The upper part of a waterproof servo case, 32.4 x 16.8 mm in plan, closes over the gears and hangs the servo in a car. Heights are from its seam with the body, x from the middle toward the shaft. The mounting face is at 5.2 mm, with four grommets of 4.6 mm waist on 39.4 x 8.3 mm, gripping a 2.4 mm plate. At x 7.8 stand a 5.9 mm shaft, a bush 10.14 mm across and 2.1 mm high with its underside at 10.8 mm, and over it an O-ring of 1.2 mm cord. Two 1.5 mm pins end at 11.6 mm, at x -1.1 and -8.2. The gears reach 10.4 mm; the largest, on the shaft, is 13.9 mm across, and the top one on the pin at x -1.1 has a pocket round the pin, 3.6 mm across and 1.3 mm deep. A lug 2.6 mm wide and of 6.7 mm radius, from 7.1 to 10.6 mm high, points away from the pins at mid travel and must stop at 95 degrees each way against 122 N. Screws of 1.6 mm come up 5.65 mm at ±14.5, ±6.7. Inside them the body's lip, 1.2 mm in from the outline, stands 1 mm up into the cover and locates it; round the lip lies a gasket 0.5 mm wide and 1.25 mm high, half of it below the seam. A label of 7.0 x 12.4 mm goes on top. Build 100,000 a year.

Bearing seat, seal, stops and mounting share one injection moulding in PA6-GF30, which is stiff and lets the screws form their own threads. The pilots are 1.35 mm, and about 5 mm of thread engages.

The mould parts under the 2.4 mm tabs, so their open 4.6 mm slots lie in the line of draw. Walls are about 1.1 mm, which leaves about 0.24 mm beside the 13.9 mm gear.

The bush presses into a 10.0 mm seat, 0.14 mm tight. Above it a 7.8 mm gland leaves 0.95 mm for the 1.2 mm cord, a 21 percent squeeze. A stepped boss, 13.2 then 10.2 mm across, gives both their depth.

Two bosses with 1.53 mm sockets hold the pins' tops and keep the gears down. Ribs 1.8 mm thick meet the lug; they end 0.4 mm above the gear's teeth. The rim is rebated for a gasket, and the top has a recess for a label.

CAD program (CadQuery, mm):

```python
"""Gear cover. z = 0 is the underside of the whole case, 18.9 mm below the seam from which the brief's heights run; x is as in the brief."""

import cadquery as cq
from math import radians, tan

CASE_L, CASE_W, CASE_H, CORNER_R = 32.4, 16.8, 30.8, 1.0
DRAFT = 0.5
LOW_SEAM, TOP_SEAM = 6.1, 18.9
SLIT_L, SLIT_H = 20, 0.3  # in both long sides, at the seam
END_SLIT_L, END_SLIT_H, END_SLIT_D = 8.5, 0.15, 0.25  # a finer one in the end nearest the shaft
WALL = 1.15
LAND, REBATE_H = 0.5, 0.5  # the cover seats on its land; the gasket lies inside it, half in the cover and half in the body
LEAD_IN, ENTRY, INSIDE_R = 0.2, 0.3, 0.3
SCREW_IN = 1.7
CLEAR_D, PILOT_D, PILOT_DEPTH = 1.75, 1.35, 9
POST_R = 0.9  # a corner post's radius is this plus the wall
SCREW_X, SCREW_Y = CASE_L / 2 - SCREW_IN, CASE_W / 2 - SCREW_IN
SCREWS = [(sx * SCREW_X, sy * SCREW_Y) for sx in (-1, 1) for sy in (-1, 1)]
TAB_Z, TAB_T, TAB_L, TAB_W, TAB_R = 24.1, 2.4, 44.5, 16.2, 0.8
SLOT_X, SLOT_Y, SLOT_D, THROAT = 39.4, 8.3, 4.6, 2.6
SLOPE_X, SLOPE, SLOPE_BLEND, SHOULDER_R = -7.3, 10, 20, 0.75
PAD_X0, PAD_X1, PAD_W, PAD_H, PAD_ARC_R = -10.6, 14.4, 14.7, 0.6, 8.0
LOBE_X, LOBE_R, EDGE_R = -8.7, 4.1, 0.2
LABEL_X = -5.55
LABEL_L = 7.0
LABEL_W = 12.4
LABEL_R = 1.0
RECESS_H, RECESS_PLAY = 0.3, 0.15
BOSS_D, BOSS_H, BOSS_R, STEP_D, STEP_H = 13.2, 1.7, 0.5, 10.2, 0.7
PAD_TOP = CASE_H + PAD_H
BOSS_TOP = PAD_TOP + BOSS_H + STEP_H
WHEEL_3 = (0.4, 27, -0.06, 0.93, 1.12)
LAST_CENTRES, PIN_CENTRES = 8.9, 7.1
SHAFT_X = CASE_L / 2 - CASE_W / 2
MID_X = SHAFT_X - LAST_CENTRES  # gears 1 and 3 share the middle pin
END_X = MID_X - PIN_CENTRES  # gear 2 runs on the end pin
PIN_D = 1.5
PIN_CHAMFER = 0.1
SOCKET_TOP = 30.6
PIN_PLAY = 0.03
PIN_BOSS_R = 1.55
END_GAP = 0.18
ROW_GAP = 0.4
BOSS_ROOM = 0.25
G1_Z = 18.55
G1_WHEEL = 0.9
G2_Z = G1_Z + G1_WHEEL + ROW_GAP
G2_WHEEL = 1.4
G2_PINION = 3.2
G3_Z, OUT_FACE, G3_WHEEL = G2_Z + G2_WHEEL + ROW_GAP, 4.35, 2.9
G3_POCKET_H = 1.3
G2_HUB = G3_Z + OUT_FACE - G2_Z
G3_PINION = OUT_FACE + ROW_GAP
MID_MOUTH, END_MOUTH = G3_Z + G3_PINION + G3_WHEEL - G3_POCKET_H + END_GAP, G2_Z + G2_HUB + G2_PINION + END_GAP  # of the cover's sockets
CEILING, SLOPE_ROOF = 29.85, 1.2
BUSH_Z = 29.7
BUSH_D = 10
BUSH_H = 2.1
LUG_Z = G3_Z + OUT_FACE
LUG_W = 2.6
STOP_T = 1.8
TRAVEL = 95
GLAND_D = 7.8
GLAND_H = 1.4
SHAFT_HOLE_D = 6.25


def downward(x, z):
    """A workplane that faces down, with its origin on the centre line."""
    return cq.Workplane(cq.Plane((x, 0, z), (1, 0, 0), (0, 0, -1)))


def lean(height, angle=DRAFT):
    return height * tan(radians(angle))


def case_outline(z, inset=0):
    outline = cq.Sketch().rect(CASE_L - 2 * inset, CASE_W - 2 * inset).vertices().fillet(CORNER_R - inset)
    return outline.moved(cq.Location((0, 0, z)))


def seam_outline(z, inset):
    """The line that runs inside the walls at that inset, and passes inside the four screw posts."""
    post, turn, reach = POST_R + inset, SCREW_IN - inset, POST_R + SCREW_IN
    side_x, side_y = SCREW_X - reach, SCREW_Y - reach  # where the straight sides end
    far_x, far_y = SCREW_X + turn, SCREW_Y + turn
    path = cq.Workplane(origin=(0, 0, z)).moveTo(-side_x, far_y)
    for end, dx, dy in (
        ((side_x, far_y), 1, -1),
        ((far_x, -side_y), -1, -1),
        ((-side_x, -far_y), -1, 1),
        ((-far_x, side_y), 1, 1),
    ):
        path = path.lineTo(*end)
        for radius in (turn, post, turn):
            path = path.tangentArcPoint((dx * radius, dy * radius))
    return path.close()


def tip_radius(gear):
    module, count, shift, addendum, _ = gear
    return module * (count / 2 + shift + addendum)


def roof(drop, blend):
    """All that lies under the cover's sloping top, lowered by drop."""
    top, far = CASE_H - drop, CASE_L
    return (
        cq.Workplane("XZ")
        .polyline([(-far, 0), (far, 0), (far, top), (SLOPE_X, top), (-far, top - lean(far + SLOPE_X, SLOPE))])
        .close()
        .extrude(CASE_W, both=True)
        .edges(cq.selectors.NearestToPointSelector((SLOPE_X, 0, top)))
        .fillet(blend)
    )


def cover_pad():
    foot = CASE_H - 2 * SLOPE_ROOF
    height = PAD_TOP - foot
    lobe = cq.Workplane(origin=(LOBE_X, 0, foot)).circle(LOBE_R).extrude(height)
    middle = cq.Workplane(origin=(PAD_X0, 0, foot)).box(PAD_X1 - PAD_X0, PAD_W, height, centered=(False, True, False))
    return (
        cq.Workplane(origin=(SHAFT_X, 0, foot))
        .circle(PAD_ARC_R)
        .extrude(height)
        .intersect(cq.Workplane(origin=(0, 0, foot)).rect(CASE_L, PAD_W).extrude(height))
        .union(middle)
        .union(lobe)
        .edges("|Z")
        .filter(lambda e: min(abs(e.Center().x - PAD_X0), abs(e.Center().x - PAD_X1)) < 0.01)
        .fillet(2 * EDGE_R)
        .edges(">Z")
        .fillet(EDGE_R)
    )


def cover_tabs():
    return (
        cq.Workplane(origin=(0, 0, TAB_Z))
        .rect(TAB_L, TAB_W)
        .extrude(TAB_T)
        .edges("|Z")
        .fillet(TAB_R)
        .rarray(SLOT_X, SLOT_Y, 2, 2)
        .circle(SLOT_D / 2)
        .cutBlind(TAB_T)
        .rarray(TAB_L, SLOT_Y, 2, 2)
        .rect(TAB_L - SLOT_X, THROAT)
        .cutBlind(TAB_T)
        .edges("|Z")
        .filter(lambda e: abs(abs(abs(e.Center().y) - SLOT_Y / 2) - THROAT / 2) < 0.01)
        .fillet(0.25)
        .edges(">Z")
        .fillet(EDGE_R)
    )


def gear_room():
    room = cq.Solid.makeLoft(
        [
            seam_outline(TOP_SEAM, WALL).val(),
            seam_outline(CEILING, WALL + lean(CEILING - TOP_SEAM)).val(),
        ]
    )
    under = (
        roof(SLOPE_ROOF, SLOPE_BLEND)
        .union(cq.Workplane(origin=(PAD_X0 + WALL, 0, 0)).box(CASE_L, CASE_W, CASE_H, centered=(False, True, False)))
        .union(cq.Workplane(origin=(LOBE_X, 0, 0)).circle(LOBE_R - WALL).extrude(CASE_H))
    )
    return cq.Workplane(obj=room).edges(">Z").fillet(INSIDE_R).intersect(under)


at_seam = lean(TOP_SEAM - LOW_SEAM)
widest = at_seam - lean(TAB_Z - TOP_SEAM)
cover = (
    cq.Workplane()
    .placeSketch(
        case_outline(TOP_SEAM, at_seam),
        case_outline(TAB_Z, widest),
        case_outline(PAD_TOP, widest + lean(PAD_TOP - TAB_Z)),
    )
    .loft(ruled=True)
    .intersect(roof(0, SLOPE_BLEND))
    .edges()
    .filter(lambda e: e.BoundingBox().zmin > TAB_Z + TAB_T)
    .fillet(SHOULDER_R)
    .union(cover_pad())
    .union(cover_tabs())
)
label_recess = (
    cq.Workplane(origin=(LABEL_X, 0, PAD_TOP - RECESS_H))
    .rect(LABEL_L + 2 * RECESS_PLAY, LABEL_W + 2 * RECESS_PLAY)
    .extrude(RECESS_H)
    .edges("|Z")
    .fillet(LABEL_R / 2)
)
boss = cq.Workplane(origin=(SHAFT_X, 0, PAD_TOP)).circle(BOSS_D / 2).extrude(BOSS_H).edges(">Z").fillet(BOSS_R)
step = cq.Workplane(origin=(SHAFT_X, 0, PAD_TOP + BOSS_H)).circle(STEP_D / 2).extrude(STEP_H).edges(">Z").fillet(EDGE_R)
cover = cover.cut(label_recess).union(boss).union(step)

cover = (
    cover.cut(gear_room())
    .cut(seam_outline(TOP_SEAM, LAND).extrude(REBATE_H))
    .cut(cq.Workplane(origin=(0, 0, TOP_SEAM)).box(SLIT_L, 2 * CASE_W, SLIT_H, centered=(True, True, False)))
    .cut(cq.Workplane(origin=(CASE_L / 2, 0, TOP_SEAM)).box(2 * END_SLIT_D, END_SLIT_L, END_SLIT_H, centered=(True, True, False)))
)

# Stops for the lug of the output gear
stop_l, stop_h = CASE_W / 2 - WALL + ENTRY, CEILING - LUG_Z - ROW_GAP
bush_room_r = BUSH_D / 2 + 2 * LEAD_IN
bush_room = cq.Solid.makeCone(
    bush_room_r, bush_room_r + lean(stop_h), stop_h, cq.Vector(SHAFT_X, 0, CEILING), cq.Vector(0, 0, -1)
)
for side in (-1, 1):
    stop = (
        downward(SHAFT_X, CEILING)
        .center(stop_l / 2, -side * ((LUG_W + STOP_T) / 2 - lean(CEILING - LUG_Z)))
        .rect(stop_l, STOP_T)
        .extrude(stop_h, taper=DRAFT)
        .rotate((SHAFT_X, 0, 0), (SHAFT_X, 0, 1), side * TRAVEL)
        .cut(bush_room)
    )
    cover = cover.union(stop)

# Upper sockets of both pins; their bosses keep the gears down, and the end one is cut back round the wheel of gear 3
end_boss = (
    cq.Workplane(origin=(END_X, 0, END_MOUTH))
    .circle(PIN_BOSS_R)
    .extrude(CEILING - END_MOUTH)
    .cut(cq.Workplane(origin=(MID_X, 0, END_MOUTH)).circle(tip_radius(WHEEL_3) + BOSS_ROOM).extrude(CEILING - END_MOUTH))
)
mid_boss = cq.Workplane(origin=(MID_X, 0, MID_MOUTH)).circle(PIN_BOSS_R).extrude(CEILING - MID_MOUTH)
cover = cover.union(end_boss).union(mid_boss)
for x, mouth in ((MID_X, MID_MOUTH), (END_X, END_MOUTH)):
    cover = cover.copyWorkplane(downward(x, mouth)).cskHole(
        PIN_D + PIN_PLAY, PIN_D + 2 * PIN_CHAMFER, 82, SOCKET_TOP - mouth
    )

# Seat of the bush, gland of the shaft ring, shaft hole
seat = downward(SHAFT_X, CEILING)
cover = (
    cover.copyWorkplane(seat)
    .cskHole(BUSH_D, BUSH_D + 2 * LEAD_IN, 82, BUSH_Z + BUSH_H - CEILING)
    .copyWorkplane(seat)
    .hole(GLAND_D, BUSH_Z + BUSH_H + GLAND_H - CEILING)
    .copyWorkplane(seat)
    .hole(SHAFT_HOLE_D, BOSS_TOP - CEILING)
)
for x, y in SCREWS:  # pilot holes of the case screws
    foot, up = cq.Vector(x, y, TOP_SEAM), cq.Vector(0, 0, 1)
    pilot = cq.Solid.makeCone((PILOT_D + lean(PILOT_DEPTH)) / 2, (PILOT_D - lean(PILOT_DEPTH)) / 2, PILOT_DEPTH, foot, up)
    mouth = cq.Solid.makeCone(CLEAR_D / 2, CLEAR_D / 2 - INSIDE_R, INSIDE_R, foot, up)
    cover = cover.cut(pilot).cut(mouth)

result = cover
```
